Two motors lie in the forearm of a robot, behind a cast cover. The joint between cover and forearm has to keep out coolant mist and chips.

All positions count from the midpoint between the two front screws, backwards along the forearm.

- Four M4 screws: two at 0, 10 mm each side of the middle line, and two at 212, 13 mm each side.
- On each screw a steel ring, 8 mm outside and 1 mm thick, holds the faces apart.
- The motor room's opening runs from 7 to 205. It is 88 mm wide, and narrows to 72 behind 180. In the forearm's face it starts at 5 and is 98.6 mm wide up to 27.
- Behind the rear screws the forearm's face has a second opening into the same room, from 218 to 244 and 60 mm wide, with corner radii of 12 mm. The cover is solid over it.
- The joint's outline is 94 mm wide at its front end, 6 mm ahead of the datum, 102 from 15 to 180, 86 at 212, and ends at 256.
- Both faces are milled. The cover comes off for service.
- Yearly need: 600.

Four screws on a joint some 260 mm long can't press a hard gasket evenly, so the seal has to be soft. Closed-cell foam takes up no coolant and needs little force.

The sheet is 1.5 mm thick. The steel rings stop the cover at 1 mm, so the foam is always squeezed by a third, however hard the screws are pulled. Its four 8 mm holes fit round the rings and keep them in place while the cover goes on.

The rim is 7 mm wide along the motor room. The weak spot is at the front, where the forearm's opening is wider: less than 2 mm of the rim bears on the forearm there, and less than 1 mm at the corners. Foam is cut to a few tenths of a millimetre, so the 0.7 mm at the corners is no sure seal against mist. A wider outline doesn't mend it, for the cover itself ends about half a millimetre further out. So once the cover is screwed on, a bead of oil-resistant silicone sealant is laid over the 1 mm gap from outside, on each side from the front end to 30. The foam all but fills the gap, so the bead has to lap onto the cover's edge and onto the forearm's face, which reaches about 1 mm beyond the cover. It cures for a day before the robot meets coolant, and is cut open and renewed at each service. The bead is laid at assembly, so the model below shows only the foam sheet. Behind the room it stays a full sheet, with only the screw holes in it. There it covers the forearm's second opening, and at least 4 mm of foam bears on the face at each side of that. The narrowest strip, 2 mm, lies between the front holes and the front edge.

A laser cuts the outline, the window and the holes in one pass, so 600 a year need no cutting die.

CAD program (build123d, mm):

```python
"""Forearm gasket. x runs forward along the forearm, and the midpoint between the two front screws lies at x = 348, y = 0. The sheet lies on the forearm's face at z = 0."""

import math
from typing import NamedTuple
from build123d import *

FRONT = Vector(1, 0, 0)
LEFT = Vector(0, 1, 0)
UP = Vector(0, 0, 1)
ORIGIN = Vector(0, 0, 0)
LEAD_IN = 0.5  # chamfer on seats and shaft ends
POINT = 0.5 / math.tan(math.radians(59))  # length of a drill's point, in diameters
SHEET = 2  # sheet is bent to an inner radius of its thickness
DOWEL, DOWEL_FIT = 4, 0.02  # a dowel is pressed into one piece and slides into the other
DOWEL_SLOT = (5, 7)  # length and depth of the slot that a dowel beside a pilot slides into


class Holes(NamedTuple):
    """Holes of one size. Their mouths lie at `at`, and `way` points out of the metal."""
    at: list
    way: Vector
    d: float
    depth: float
    thread: float = 0  # length of thread; d is then the thread's size
    pitch: float = 0
    sink: tuple = ()  # counterbore: diameter, depth
    end: str = "point"  # or through, flat
    reamed: bool = False
    lift: float = 0  # metal that stands above the mouths


class Seat(NamedTuple):
    """A stepped bore: (diameter, depth from the mouth, whether it is a fit) for each step."""
    at: Vector
    way: Vector
    steps: tuple
    cored: float = 0
    lift: float = 0


class Pocket(NamedTuple):
    """A milled floor at `at`, with an outline in the plane of that point."""
    at: Vector
    way: Vector
    outline: list
    lift: float
    root: float = 0  # radius between floor and wall


class Slot(NamedTuple):
    """A dowel's slot that points to a pilot: the pilot centres the part, and the slot's flanks only clock it."""
    at: Vector
    way: Vector
    pilot: Vector

    @property
    def frame(self):
        return plane(self.at, self.way, self.at - self.pilot)

    @property
    def outline(self):
        half, r = DOWEL_SLOT[0] / 2, (DOWEL + DOWEL_FIT) / 2
        return rectangle(-half, -r, half, r, r)


class Groove(NamedTuple):
    """A round groove in a face."""
    at: Vector
    way: Vector
    inner: float
    outer: float
    depth: float


class Panel(NamedTuple):
    """A flat of a sheet piece. A flange leaves the edge from a to b on its left, and has its own x along that edge."""
    outline: list
    holes: list = ()
    windows: list = ()
    flanges: list = ()


def plane(at, way, toward=None):
    return Plane(origin=at, x_dir=toward or (LEFT if abs(way.X) > 0.9 else FRONT - way * way.X), z_dir=way)


def on(at, way, toward=None, spin=0):
    return Location(plane(at, way, toward)) * Rot(0, 0, spin)


def core_drill(holes):
    return round((holes.d - holes.pitch) * 20) / 20


def rectangle(x0, y0, x1, y1, r=0):
    return [(x0, y0, r), (x1, y0, r), (x1, y1, r), (x0, y1, r)]


def mirrored(half):
    """A closed outline from its half above the first axis, given from right to left."""
    return [*half, *[(p[0], -p[1], *p[2:]) for p in half[::-1] if p[1]]]


def corners(points):
    """Start, middle, end and signed radius of each corner of an outline of (x, y) or (x, y, radius)."""
    found = []
    for before, here, after in zip([points[-1], *points], points, [*points[1:], points[0]]):
        p, r = Vector(*here[:2]), here[2] if len(here) > 2 else 0
        u, v = (Vector(*before[:2]) - p).normalized(), (Vector(*after[:2]) - p).normalized()
        half = math.acos(max(-1, min(1, u.dot(v)))) / 2
        middle = p + (u + v).normalized() * (r / math.sin(half) - r) if r else p
        found.append((p + u * (r / math.tan(half)), middle, p + v * (r / math.tan(half)), math.copysign(r, v.cross(u).Z)))
    return found


def sketch(points, where=Plane.XY):
    turns, edges = corners(points), []
    for (start, middle, end, r), following in zip(turns, [*turns[1:], turns[0]]):
        if r:
            edges.append(Edge.make_three_point_arc(start, middle, end))
        if (following[0] - end).length > 1e-6:
            edges.append(Edge.make_line(end, following[0]))
    return where * Face(Wire(edges))


def spun(profile, at=ORIGIN, way=UP):
    """The solid of a profile of (radius, height) about an axis."""
    profile = [p for p, q in zip(profile, [*profile[1:], profile[0]]) if p != q]
    return Solid.revolve(sketch(profile, Plane.XZ), 360, Axis.Z).moved(on(at, way))


def hole_profile(holes):
    r, top, floor = holes.d / 2, holes.lift, -holes.depth
    wall = [(r, top)]
    if holes.sink:
        wall = [(holes.sink[0] / 2, top), (holes.sink[0] / 2, -holes.sink[1]), (r, -holes.sink[1])]
    if 0 < holes.thread < holes.depth:
        wall += [(r, -holes.thread), (core_drill(holes) / 2, -holes.thread)]
        r = core_drill(holes) / 2
    return [(0, top), *wall, (r, floor), (0, floor - 2 * r * POINT * (holes.end == "point"))]


def seat_profile(seat):
    wall, top = [], 0
    for d, depth, fit in seat.steps:
        mouth = d / 2 + LEAD_IN * fit
        wall += [(mouth, seat.lift)] * (not wall) + [(mouth, -top), (d / 2, -top - LEAD_IN * fit), (d / 2, -depth)]
        top = depth
    return [(0, seat.lift), *wall, (0, -top)]


def machine(*features):
    """Takes the machined features out of the part that is being built."""
    for feature in features:
        if isinstance(feature, Holes):
            cutters = [spun(hole_profile(feature), p, feature.way) for p in feature.at]
        elif isinstance(feature, Seat):
            cutters = [spun(seat_profile(feature), feature.at, feature.way)]
        elif isinstance(feature, Slot):
            cutters = [Solid.extrude(sketch(feature.outline, feature.frame), -feature.way * DOWEL_SLOT[1])]
        elif isinstance(feature, Groove):
            cutters = [spun(rectangle(feature.inner / 2, -feature.depth, feature.outer / 2, 0), feature.at, feature.way)]
        else:
            where = plane(feature.at, feature.way)
            outline = feature.outline if isinstance(feature, Pocket) else rectangle(0, 0, *tuple(where.to_local_coords(feature.to))[:2])
            cutters = [Solid.extrude(sketch(outline, where), feature.way * feature.lift)]
            if isinstance(feature, Pocket) and feature.root:
                cutters = [cutters[0].fillet(feature.root, cutters[0].faces().sort_by(Axis(ORIGIN, feature.way))[0].edges())]
        add(cutters, mode=Mode.SUBTRACT)


def fold(panel, thickness=SHEET, place=Location()):
    """Adds a flat of sheet with its bends and flanges."""
    cutouts = [Wire.make_circle(d / 2, Plane((x, y, 0))) for x, y, d in panel.holes] + [sketch(w).outer_wire() for w in panel.windows]
    add(Solid.extrude(Face(sketch(panel.outline).outer_wire(), cutouts), UP * thickness).moved(place))
    for a, b, angle, child in panel.flanges:
        along = Vector(*b) - Vector(*a)
        edge, centre = place * on(Vector(*a), UP, along), 2 * thickness if angle > 0 else -thickness
        section = sketch(rectangle(0, 0, along.length, thickness), Plane.XZ)
        add(Solid.revolve(section, abs(angle), Axis((0, 0, centre), (math.copysign(1, angle), 0, 0))).moved(edge))
        fold(child, thickness, edge * Pos(0, 0, centre) * Rot(angle, 0, 0) * Pos(0, 0, -centre))


SIDE_COVER_END = 357
FLANGE_ROOT = 3  # radius under the front flange
SIDE_COVER_HOLLOW = (143, 341)
GASKET_THICKNESS = 1.5
SIDE_RIB = (130, 142)
SIDE_SCREWS = [*mirrored([(sum(SIDE_RIB) / 2, 13)]), *mirrored([(348, 10)])]
GASKET_RING = (4, 8)
# At the front corners only 0.7 mm of the foam bears on the forearm, so a bead of silicone sealant is laid over the joint there at assembly; it is not drawn
GASKET = Panel(mirrored([(SIDE_COVER_END - FLANGE_ROOT, 47, 2), (333, 51), (168, 51), (136, 43), (92, 26, 6)]), [(x, z, GASKET_RING[1]) for x, z in SIDE_SCREWS],
               [mirrored([(SIDE_COVER_HOLLOW[1], 44, 4), (168, 44), (SIDE_COVER_HOLLOW[0], 36, 4)])])


def sheet_piece(panel, thickness=SHEET, *features):
    with BuildPart() as part:
        fold(panel, thickness)
        machine(*features)
    return part.part


result = sheet_piece(GASKET, GASKET_THICKNESS)
```
